Background: the lower rear cover of an indoor robot's base. It takes knocks from chairs and feet, and comes off rearward for service. 2,000 a year.

Heights z from the floor, x and y in mm from the base's centre, y rearward:
- It continues the front skirt's surface: plan 494 × 516 at z 20, 490 × 512 at 72, 478 × 500 at 96, 474 × 496 at 131; rear arc 650 mm and corners 85 mm at the bottom.
- The front skirt ends at y 148 at z 20, on a face leaning 3 degrees forward, and moves up to 4 mm.
- The shell above starts at z 132.
- Four rubber mounts, tops at z 89 with M4 threads: (±218, 170), (±100, 225). They come off with the cover: screws from below hold them on the chassis plate, whose top is at z 74.
- A charging block, 80 mm wide, top at z 70 and from y 248 on at z 66, reaches y 254, its contacts y 257; they must stay accessible.

A curved shell with built-in fixings, wanted by the thousand, suits injection moulding. ABS bears knocks, and a 3 mm wall makes it stiff enough to sit on four points.

The front edge stands 4 mm behind the front skirt's end face and leans with it, so that skirt can use its whole travel. The lean also lets the edge leave the mould.

A flange turns inward along the top and stiffens the rim, with a 1.5 mm radius in the corner beneath. From it, four wells reach down to the mounts. Each has a 3 mm floor with a 4.8 mm hole, and the screw goes in from above before the skirt is fitted. Ribs tie the wells to the wall. They start at 1.2 mm, well under the wall's thickness, so that they hardly show outside.

The notch for the charging block is open below and ends at z 68. It is 82 mm wide at the top and widens downward.

The model, in CadQuery:

```python
"""Rear skirt."""

import math
import cadquery as cq

BASE_W, BASE_D, BASE_BOW_R, BASE_CORNER_R = 494, 516, 650, 85
BASE_WALL = 3
SKIRT_Z = 20
SLOT_Z = 131
SEAM_INSET = 10
SKIRT_ROWS = ((SKIRT_Z, 0), (72, 2), (96, 8), (SLOT_Z, SEAM_INSET))
SKIRT_BLEND_R = 25
SKIRT_OPENING = 26
SKIRT_SPLIT_Y, SPLIT_LEAN = 148, 3  # the skirt parts into a front and a rear moulding
BUMPER_TRAVEL = 4  # the skirt floats as a bumper
WELL_D = 10
WELL_WALL = 2.2
REAR_SKIRT_WELLS = [(s * x, y) for s in (-1, 1) for x, y in ((218, 170), (100, 225))]
SKIRT_HOLE, SKIRT_RIB_T = 4.8, 1.2  # for M4; ribs tie the skirt's wells to its wall
DRAFT = 1
SKIRT_COVE_R = 1.5
CHASSIS_Z = 70
CHASSIS_T = 4
DOCK_Y = 232
DOCK_SIZE = (80, 44, 24)
CHASSIS_TOP = CHASSIS_Z + CHASSIS_T
BOW_Y = BASE_BOW_R - BASE_D / 2  # the centre of the front's bow
LEAN = math.radians(SPLIT_LEAN)
SKIRT_SPLIT = cq.Plane((0, SKIRT_SPLIT_Y, SKIRT_Z), (1, 0, 0), (0, math.cos(LEAN), math.sin(LEAN)))  # faces rearward
MOUNT_H = 15  # height over the plates
MOUNT_TOP = CHASSIS_TOP + MOUNT_H


def peg(d, tip, root):
    """A drafted boss or core pin along z, d across at its tip."""
    root_r = d / 2 + abs(root - tip) * math.tan(math.radians(DRAFT))
    return (
        cq.Workplane("XZ")
        .polyline([(0, tip), (d / 2, tip), (root_r, root), (0, root)])
        .close()
        .revolve(360, (0, 0, 0), (0, 1, 0))
    )


def base_plan(inset, z):
    """Straight sides, bowed front and rear, round corners."""
    r = BASE_CORNER_R - inset
    reach = BASE_BOW_R - BASE_CORNER_R  # from a bow's centre to a corner's
    corner_x = BASE_W / 2 - BASE_CORNER_R
    rise = math.sqrt(reach**2 - corner_x**2)
    side_x, side_y = corner_x + r, rise - BOW_Y
    bow_x, bow_y = corner_x * (1 + r / reach), side_y + r * rise / reach
    middle = BASE_D / 2 - inset
    return (
        cq.Workplane("XY", origin=(0, 0, z))
        .moveTo(bow_x, bow_y)
        .threePointArc((0, middle), (-bow_x, bow_y))
        .tangentArcPoint((-side_x, side_y), relative=False)
        .lineTo(-side_x, -side_y)
        .tangentArcPoint((-bow_x, -bow_y), relative=False)
        .threePointArc((0, -middle), (bow_x, -bow_y))
        .tangentArcPoint((side_x, -side_y), relative=False)
        .lineTo(side_x, side_y)
        .tangentArcPoint((bow_x, bow_y), relative=False)
        .close()
    )


def skirt_body(depth):
    """The skirt as a solid, or what lies depth under its skin."""
    rows = [base_plan(inset + depth, z).val() for z, inset in SKIRT_ROWS]
    body = cq.Workplane(obj=cq.Solid.makeLoft(rows, True))
    for z, _ in SKIRT_ROWS[1:-1]:
        body = body.edges(
            cq.selectors.BoxSelector((-BASE_W, -BASE_D, z - 0.1), (BASE_W, BASE_D, z + 0.1))
        ).fillet(SKIRT_BLEND_R)
    if depth:
        body = body.cut(
            cq.Workplane("XY", origin=(0, 0, SLOT_Z - depth)).rect(2 * BASE_W, 2 * BASE_D).extrude(2 * depth)
        )
    return body


def toward_wall(wells):
    """The middle of a rib or ear that runs from each well to the nearest wall."""
    return [
        cq.Location((x, y, 0), (0, 0, 1), math.degrees(math.atan2(y, 0) if abs(y) > abs(x) else math.atan2(0, x)))
        * cq.Location((2 * WELL_D, 0, 0))
        for x, y in wells
    ]


def flange_opening(inset, wells, ear):
    """The opening inside the top flange, which leaves an ear of that width round each screw well."""
    ears = (
        cq.Workplane("XY", origin=(0, 0, SLOT_Z - BASE_WALL))
        .pushPoints(toward_wall(wells))
        .slot2D(4 * WELL_D + ear, ear)
        .extrude(BASE_WALL)
    )
    return base_plan(inset, SLOT_Z - BASE_WALL).extrude(BASE_WALL).cut(ears)


def dock_notch():
    half = DOCK_SIZE[0] / 2 + 1
    low, high = SKIRT_Z - 5, CHASSIS_Z - 2
    return (
        cq.Workplane("XZ", origin=(0, DOCK_Y, 0))
        .polyline([(half + 4, low), (half, high), (-half, high), (-half - 4, low)])
        .close()
        .extrude(DOCK_Y - BASE_D)
        .edges("|Y and >Z")
        .fillet(3)
    )


def skirt_ribs(wells):
    return (
        cq.Workplane("XY", origin=(0, 0, MOUNT_TOP + BASE_WALL))
        .pushPoints(toward_wall(wells))
        .rect(4 * WELL_D, SKIRT_RIB_T)
        .extrude(SLOT_Z - MOUNT_TOP, taper=-DRAFT / 2)
        .intersect(skirt_body(BASE_WALL / 2))
    )


def skirt_skin():
    # the room inside is rounded where the wall meets the top flange
    room = skirt_body(BASE_WALL).faces(">Z").edges().fillet(SKIRT_COVE_R)
    return skirt_body(0).faces(">Z").edges().fillet(1.5).cut(room)


rear = (
    cq.Workplane(SKIRT_SPLIT)
    .workplane(offset=BUMPER_TRAVEL)
    .rect(2 * BASE_W, 2 * BASE_D)
    .extrude(BASE_D)
)

skirt = (
    skirt_skin()
    .intersect(rear)
    .cut(flange_opening(SKIRT_OPENING, REAR_SKIRT_WELLS, WELL_D + 3 * WELL_WALL))
    .union(skirt_ribs(REAR_SKIRT_WELLS))
)

boss = peg(WELL_D + 2 * WELL_WALL, MOUNT_TOP, SLOT_Z - 1)
core = peg(WELL_D, MOUNT_TOP + BASE_WALL, SLOT_Z)
hole = cq.Workplane("XY").circle(SKIRT_HOLE / 2).extrude(SLOT_Z)
for x, y in REAR_SKIRT_WELLS:
    skirt = (
        skirt.union(boss.translate((x, y, 0)))
        .cut(core.translate((x, y, 0)))
        .cut(hole.translate((x, y, 0)))
    )

result = skirt.cut(dock_notch())
```
